- One of two long bars under a model donkey cart. They carry the box, are lifted by hand to pull the cart, and rest on the table at the front or, tipped back, at the rear.
- Datum: x from the axle, positive to the rear; heights from the bar's top face, 28 above the axle. Tyre radius 66.5.
- Side board, 6 thick, stands on top, flush with the outside. Its two dowels, 3 × 12, sink half their length at x −46 and +34.
- Floor covers the inner 4.6 of the top, x −69 to +57.
- Axle bracket is glued to the inner face, x −20 to +20.
- Box's rear corners: (68, 0), (85, 31) and (103, 71). They must not touch the table. Its front foot is at x −80.
- Chain loop: 1.5 wire, legs 48 apart, centred on top at x −225; 20 N upward.
- Shafts down, the cart may be 400 long.
- Left and right should be one piece. 120 a year, painted, indoors.

Beech, 11 mm square, with the grain along its length: sawn from planed strip, then routed from above and below. A 20 N pull on the loop's front leg acts at most 169 mm ahead of the box, so the stress there is 20 × 169 / (11³/6) = 15 MPa, which is low for beech.

The bar runs from 281 ahead of the axle to 88 behind. That tail meets the table at 61° of tilt, with the box's corners still about 20 mm clear. The nose is rounded to 5 mm where it rests and narrows to 7 wide. The tail is bevelled, so no sharp corner takes the weight. Stopped 2 mm chamfers lighten the fore part and the tail.

There are two pairs of dowel holes, 2.5 either side of the centre line, so one piece serves left and right. The floor hides the spare pair. The loop's legs press into 1.4 mm holes, 6 deep.

The model, in CadQuery:

```python
"""Shaft. x counts from the axle; z from the bar's middle, 5.5 below its top face."""

import cadquery as cq

shaft_size = 11  # square
nose_x, tail_x = -281, 88
nose_r, nose_width, nose_taper = 5, 7, 18
tail_bevel, tail_side_bevel = 4, 2
shaft_chamfer, chamfer_x, tail_chamfer_x, chamfer_runout = 2, -134, 74, 6
box_x = -6  # its middle
board = 6
wire_hole = 1.4  # the legs are pressed home to the holes' floors, which set their height
harness_x = -225
harness_span = 48
harness_sunk = 6
dowel_length = 12
dowel_hole = 3.1
dowel_x = 40
hole_spare = 0.5  # under the dowels
side_offset = (shaft_size - board) / 2  # the lower sides stand flush with the outside of the shafts
dowel_depth = dowel_length / 2 + hole_spare
harness_holes = [harness_x - harness_span / 2, harness_x + harness_span / 2]
chamfer_stations = [(nose_x, chamfer_x, chamfer_x + chamfer_runout), (tail_x, tail_chamfer_x, tail_chamfer_x - chamfer_runout)]
shaft_dowels = [(box_x + x, y) for x in (-dowel_x, dowel_x) for y in (-side_offset, side_offset)]


def drilled(d, depth):
    """A blind hole along -z, ending in the drill's point."""
    return (
        cq.Workplane("XZ")
        .polyline([(0, 0), (0, -depth - 0.3 * d), (d / 2, -depth), (d / 2, 0)])
        .close()
        .revolve(360, (0, 0, 0), (0, 1, 0))
    )


part = (
    cq.Workplane("XY")
    .box(tail_x - nose_x, shaft_size, shaft_size)
    .translate(((nose_x + tail_x) / 2, 0, 0))
    .edges("|Y and <X")
    .fillet(nose_r)
    .edges("|Y and >X")
    .chamfer(tail_bevel)
)

# nose and tail narrow
narrowing = (
    cq.Workplane("XY")
    .polyline([(nose_x, nose_width / 2), (nose_x + nose_taper, shaft_size / 2), (nose_x, shaft_size / 2)])
    .close()
    .polyline([(tail_x, shaft_size / 2 - tail_side_bevel), (tail_x, shaft_size / 2), (tail_x - tail_bevel, shaft_size / 2)])
    .close()
    .extrude(shaft_size, both=True)
)
part = part.cut(narrowing).cut(narrowing.mirror("XZ"))

for stations in chamfer_stations:  # stopped chamfers on the fore part and the tail
    for y, z in [(-0.5, -0.5), (-0.5, 0.5), (0.5, -0.5), (0.5, 0.5)]:
        sections = [
            cq.Workplane("YZ", origin=(x, y * across, z * across)).polygon(4, 2 * shaft_chamfer).val()
            for x, across in zip(stations, (shaft_size, shaft_size, shaft_size + shaft_chamfer))
        ]
        part = part.cut(cq.Workplane(obj=cq.Solid.makeLoft(sections, True)))

for x in harness_holes:
    part = part.cut(drilled(wire_hole, harness_sunk).translate((x, 0, shaft_size / 2)))
for x, y in shaft_dowels:  # for either hand: the floor covers the spare pair
    part = part.cut(drilled(dowel_hole, dowel_depth).translate((x, y, shaft_size / 2)))

result = part
```
